Please design the rear cover of a touch display on a lobby robot. The screen slopes 25 degrees and will get drinks spilt on it. 120 a year.

Datum: centre of the glass face, v up the slope, depths measured backward. The glass and the steel flange behind it are 535 x 325 mm with 10 mm corners; the flange's rear face is at 4 mm. A soft 3 mm foam seal lies under it and works at 2 mm. The display's case ends at 29.5 mm. There it has M4 threads at (±50, ±50), and M4 edge posts at (±240, ±137), (±240, 0) and (±80, -137). Three plugs need an opening of at least 50 x 26 mm at v = 95.

A steel stand clamps against the cover's back at the four middle threads and carries the display. Its plate, 200 mm wide at the top, backs the cover up to v = 140. Guests lean on the lower edge with 150 N. Expect a 30 degree temperature swing.

The stand carries the display through its steel case, so this cover only has to close the back, press the seal and bear the clamping between stand and case. A shallow tray in formed ABS does that without an injection mould for 120 a year. It is formed in a hollow tool, which makes the visible outside the accurate side.

The rim lies at 6 mm depth, which leaves the seal its 2 mm. The sides draw in 0.8 mm down to 18 mm, then slope in to 17 mm at the back, so the tray leaves its tool freely and looks thin. The 2.5 mm floor fills the space from the case's back to 32 mm.

The edge holes are 6 mm for M4. ABS grows about 0.65 mm over 240 mm and 30 degrees, and the holes leave 1 mm each way. Their screws need flanged heads, 9.4 mm wide: a plain 7.6 mm button head, 1 mm off centre, no longer covers the hole. The middle holes are 4.5 mm and fix its place. The plug opening is 58 x 32 mm. Three 6 mm drains along the lower edge let out what passes the seal, down to a puddle about 3 mm deep.

CAD program (CadQuery, mm):

```python
"""Screen housing."""

import cadquery as cq

SIDES = (1, -1)


def corners(x, y):
    return [(i * x, j * y) for i in SIDES for j in SIDES]


CLEAR = {3: 3.4, 4: 4.5, 6: 6.6}  # ISO 273 medium
SCREEN_W = 535
SCREEN_L = 325
GLASS_T = 3
DISPLAY_FLANGE_T = 1
GASKET_T = 3
GASKET_SQUEEZE = 1
GASKET_Z = -GLASS_T - DISPLAY_FLANGE_T - GASKET_T
HOUSING_ROWS = [(GASKET_Z + GASKET_SQUEEZE, 0, 10), (-18, 0.8, 10), (-32, 17, 12)]  # level, inset, corner radius
HOUSING_WALL, VESA = 2.5, corners(50, 50)  # VESA MIS-D 100
SCREEN_CABLE_V = 95
PLUG_OPENING = (58, 32, 6)
DRAINS, DRAIN_D = [(x, -134) for x in (-200, 0, 200)], 6
HOUSING_EDGE_R = 8
EDGE_MOUNT_X = 240
EDGE_MOUNT_V = 137
EDGE_MOUNTS = corners(EDGE_MOUNT_X, EDGE_MOUNT_V) + [(side * x, v) for x, v in ((EDGE_MOUNT_X, 0), (EDGE_MOUNT_X / 3, -EDGE_MOUNT_V)) for side in SIDES]  # the stand holds the upper edge
EDGE_HOLE_D = 6  # lets the housing grow with heat

HOUSING_BACK = HOUSING_ROWS[-1][0]


def rounded_rect(width, length, radius, center=(0, 0, 0)):
    sketch = cq.Sketch().rect(width, length).vertices().fillet(radius).reset()
    return sketch.moved(cq.Location(cq.Vector(*center)))


def plug_opening():
    return rounded_rect(*PLUG_OPENING, center=(0, SCREEN_CABLE_V, 0))


def housing_body(inset, rows=HOUSING_ROWS):
    sections = []
    for (level, narrower, radius), (rise, draw) in zip(rows[::-1], ((1, 0.4), (0.4, 1), (0, 1))):
        narrower += draw * inset
        sections.append(
            rounded_rect(
                SCREEN_W - 2 * narrower,
                SCREEN_L - 2 * narrower,
                radius - draw * inset,
                center=(0, 0, level + rise * inset),
            )
        )
    return (
        cq.Workplane("XY")
        .placeSketch(*sections)
        .loft(ruled=True)
        .edges("<Z")
        .fillet(HOUSING_EDGE_R - inset)
    )


housing = (
    housing_body(0)
    .cut(housing_body(HOUSING_WALL))
    .pushPoints(VESA)
    .circle(CLEAR[4] / 2)
    .cutThruAll()
    .pushPoints(EDGE_MOUNTS)
    .circle(EDGE_HOLE_D / 2)
    .cutThruAll()
    .pushPoints(DRAINS)
    .circle(DRAIN_D / 2)
    .cutThruAll()
    .cut(cq.Workplane("XY").placeSketch(plug_opening()).extrude(HOUSING_BACK))
)

result = housing
```
